- Takes drive from the front half of a robot's upper arm to the rear half, which must stay parallel to it.
- Datum: the point midway between two aluminium arm roots on the shoulder axis. Their facing sides stand at ±99 mm.
- Each root offers a 40 mm bore and, on a 63 mm circle with twelve equal places, eleven holes for M6 screws and one 6 mm dowel, 6 mm proud. The dowels are in line.
- The M6 x 90 screws go in from between the roots, with 10 mm heads. Each passes a root 68 mm thick and needs 10 mm of thread beyond.
- Torque: up to 300 Nm, reversing at every pick.
- Volume: 80 a year.

The screw length sets the flanges: 90 less 68 and 10 leaves 12 mm. Each flange is 78 mm across, with a 40 mm pilot, 6 mm long, to centre the root and a reamed hole for the dowel. Both dowel holes lie at the same angle, so the arm's halves come out parallel.

Between the flanges there is 174 mm, enough to bring in a 90 mm screw sideways. The shank is 32 mm: 300 Nm gives 47 MPa of shear, low enough for endless reversals in 42CrMo4. It twists by about 0.3° at that torque, which I accept at the peak. Toward each flange it widens to 46 mm. That spreads the stress and still leaves room for the screw heads, whose inner edges run at 26.5 mm radius.

Everything but the holes is round about one axis, so it is turned from bar and then drilled.

CAD program (build123d, mm):

```python
"""Torque shaft."""

import math
from build123d import *

TUBE_W = 133
CLEARANCE = {5: 5.5, 6: 6.6, 8: 9}
LEAD = 0.4  # lead-in of the dowel holes
EDGE = 1
SMALL_EDGE = 0.5
PILOT_PLAY = 0.05
ROOT_T = 68
HUB_D, HUB_T, HUB_CIRCLE, HUB_PLACES = 78, 12, 63, 12
HUB_PILOT, HUB_PILOT_L = 40, 6
HUB_SCREW = 6
HUB_DOWEL = 6
SHAFT_D, SHAFT_NECK_D, SHAFT_NECK_L, SHAFT_BLEND, SHAFT_ROOT = 32, 46, 14, 12, 2.5
SHAFT_W = TUBE_W - ROOT_T / 2
DOWN = (Align.CENTER, Align.CENTER, Align.MAX)


def polar(radius, angle):
    return radius * math.cos(math.radians(angle)), radius * math.sin(math.radians(angle))


def bolt_circle(diameter, count, start=0, x=0):
    return [(x + u, v) for u, v in (polar(diameter / 2, start + 360 * k / count) for k in range(count))]


def on_face(origin, normal, points):
    """Places on a face; the points lie along the two other axes, in the order x, y, z."""
    across = [axis for axis in (Vector(1, 0, 0), Vector(0, 1, 0), Vector(0, 0, 1)) if not axis.dot(Vector(normal))]
    return [Plane(Vector(normal).normalized() * origin + across[0] * u + across[1] * v, z_dir=normal).location for u, v in points]


def top(z, points):
    return on_face(z, (0, 0, 1), points)


def bottom(z, points):
    return on_face(-z, (0, 0, -1), points)


def rounded(corners):
    """A polygon through corners (x, y) or (x, y, radius)."""
    with BuildSketch() as shape:
        Polygon(*[corner[:2] for corner in corners], align=None)
        for x, y, radius in (corner for corner in corners if len(corner) == 3):
            fillet(shape.vertices().sort_by_distance((x, y, 0))[0], radius)
    return shape.sketch


def turned(corners):
    """A solid of revolution about z, from its half section (r, z)."""
    with BuildPart() as body:
        revolve(Plane.XZ * rounded(corners), Axis.Z)
    return body.part


def drilled(places, d, depth=None):
    with Locations(*places):
        Hole(d / 2, depth)


def seat(places, d, depth, lead=LEAD):
    """A hole with a lead-in."""
    with Locations(*places):
        Hole(d / 2, depth)
        Cone(d / 2, d / 2 + lead, lead, align=DOWN, mode=Mode.SUBTRACT)


HUB_HOLES = bolt_circle(HUB_CIRCLE, HUB_PLACES, 180)
HUB_DOWEL_PLACE, HUB_SCREW_PLACES = HUB_HOLES[:1], HUB_HOLES[1:]


def pilot_corners(z, way):
    """The spigot that centres a flange in an arm root, from the flange's face outward."""
    r, end = (HUB_PILOT - PILOT_PLAY) / 2, z + way * HUB_PILOT_L
    return [(r, z), (r, end - way * EDGE), (r - EDGE, end), (0, end)]


r, inner = HUB_D / 2, SHAFT_W - HUB_T
half = [(SHAFT_D / 2, inner - SHAFT_NECK_L, SHAFT_BLEND), (SHAFT_NECK_D / 2, inner, SHAFT_ROOT), (r - SMALL_EDGE, inner), (r, inner + SMALL_EDGE),
        (r, SHAFT_W - SMALL_EDGE), (r - SMALL_EDGE, SHAFT_W), *pilot_corners(SHAFT_W, 1)]
with BuildPart() as shaft:
    add(turned([(corner[0], -corner[1], *corner[2:]) for corner in reversed(half)] + half))
    for side, face in ((1, top), (-1, bottom)):
        drilled(face(side * SHAFT_W, HUB_SCREW_PLACES), CLEARANCE[HUB_SCREW], HUB_T)
        seat(face(side * SHAFT_W, HUB_DOWEL_PLACE), HUB_DOWEL, HUB_T)

result = shaft.part
```
